A vice screw pushes a swivelling jaw through this boss, and must also draw the jaw back. Heights are from the table and positions from the vertical swivel axis. The jaw has a 37.9 mm round bore, open at the top, with a floor 2.8 mm up and a rim at 17.5 mm on the side away from the user, but at only 4.3 mm on the user's side, where the screw passes over it. A 4.5 mm slot in that floor, on an 11 mm radius, runs from straight toward the user 45° one way and 2° the other; it must limit the swivel. The screw comes from the user's side, 9.5 mm up. Its tip is 7.5 mm across with a ball end of 5 mm radius centred on the axis, where a groove 4.6 mm wide and 4.8 mm in diameter is cut. Thrust reaches 1,000 N. Grit is present. Make 20,000 yearly.

The boss is a 37.5 mm drum, so the jaw turns round it with 0.2 mm a side at the floor. A blind socket takes the screw's tip, which pushes on the socket's end. Behind that end a rib about 4 mm thick carries the 1,000 N straight to the drum's rim.

For the return stroke, an M4 thread enters from the top above the groove. A short screw there reaches into the groove and pulls the boss back while the tip still turns.

A 4 mm peg below runs in the jaw's slot and stops the swivel at both ends. The drum is die-cast A380, hollow from below with a 3 mm top, and a slide forms the socket. Only the M4 hole is machined before powder coating.

The model, in OpenSCAD:

```openscad
// Jaw boss.

$fn = 96;

DRAFT = 1.5;
CORE_DRAFT = 3;
CAST_WALL = 3;
TABLE_Z = 23;
VICE_Z = 32.5;
JAW_H = 17.5;
JAW_D = 37.5;
JAW_FLOOR = 2.8;
JAW_PEG_D = 4;
JAW_PEG_R = 11;
TIP_D = 7.5;
TIP_R = 5;

JAW_AXIS = VICE_Z - TABLE_Z;
JAW_SCREW_SEAT = JAW_AXIS + 7.5;

eps = 0.01;

// Narrows upwards from radius r at z = 0; over extends it below z = 0
module drafted_cylinder(r, h, draft, over = 0) {
    translate([0, 0, -over])
        cylinder(h = h + over, r1 = r + over * tan(draft), r2 = r - h * tan(draft));
}

// Centred block that narrows upwards on all four sides
module drafted_block(size, h, draft) {
    inset = 2 * h * tan(draft);
    linear_extrude(height = h, scale = [1 - inset / size.x, 1 - inset / size.y])
        square(size, center = true);
}

// The vice screw's tip turns in this hole and pushes on its floor.
module jaw_socket() {
    translate([0, TIP_R + 0.05, JAW_AXIS])
        rotate([90, 0, 0])
            drafted_cylinder((TIP_D + 0.3) / 2, TIP_R + 0.05 + JAW_D, -DRAFT);
}

// The core leaves a pad around the socket and a rib behind it
module pad() {
    fillet = 2;
    translate([0, (8.8 - 25) / 2, JAW_H])
        mirror([0, 0, 1])
            hull()
                for (x = [-1, 1], y = [-1, 1])
                    translate([x * (7.6 - fillet), y * ((25 + 8.8) / 2 - fillet), 0])
                        drafted_cylinder(fillet, JAW_H, CORE_DRAFT - 1);
}

module rib() {
    translate([0, 25 / 2, JAW_H])
        mirror([0, 0, 1])
            drafted_block([5, 25], JAW_H, CORE_DRAFT);
}

module core() {
    r = (JAW_D - 5.5) / 2;
    h = JAW_H - CAST_WALL - JAW_FLOOR;
    fillet = 1.5;
    // Centre of the fillet's arc, tangent to the drafted side and the top
    cz = h - fillet;
    cx = r - cz * tan(CORE_DRAFT) - fillet / cos(CORE_DRAFT);

    difference() {
        translate([0, 0, JAW_FLOOR])
            rotate_extrude()
                polygon([
                    [0, -eps],
                    [r, -eps],
                    [r, 0],
                    for (i = [0 : 29])
                        let (a = CORE_DRAFT + i * (90 - CORE_DRAFT) / 29)
                            [cx + fillet * cos(a), cz + fillet * sin(a)],
                    [0, h]
                ]);
        pad();
        rib();
    }
}

// Flat front of the boss
module front() {
    y0 = 2.5 - JAW_D / 2;
    translate([0, (30 + y0) / 2, JAW_FLOOR])
        drafted_block([60, 30 - y0], JAW_H - JAW_FLOOR, DRAFT);
}

// Flat seat, sunk 0.5 mm, for the screw's head, and the M4 hole
module seat() {
    translate([0, 0, JAW_H])
        mirror([0, 0, 1])
            drafted_cylinder(12.5 / 2, JAW_H - JAW_SCREW_SEAT, 40, over = eps);
}

module screw_hole() {
    translate([0, 0, JAW_SCREW_SEAT + 1 - 7])
        cylinder(h = 7, d = 4);
}

module peg() {
    translate([0, -JAW_PEG_R, JAW_FLOOR])
        mirror([0, 0, 1])
            drafted_cylinder(JAW_PEG_D / 2, JAW_FLOOR - 0.4, DRAFT, over = eps);
}

module boss() {
    difference() {
        intersection() {
            translate([0, 0, JAW_FLOOR])
                drafted_cylinder(JAW_D / 2, JAW_H - JAW_FLOOR, DRAFT);
            front();
        }
        core();
        jaw_socket();
        seat();
        screw_hole();
    }
    peg();
}

union() {
    boss();
}
```
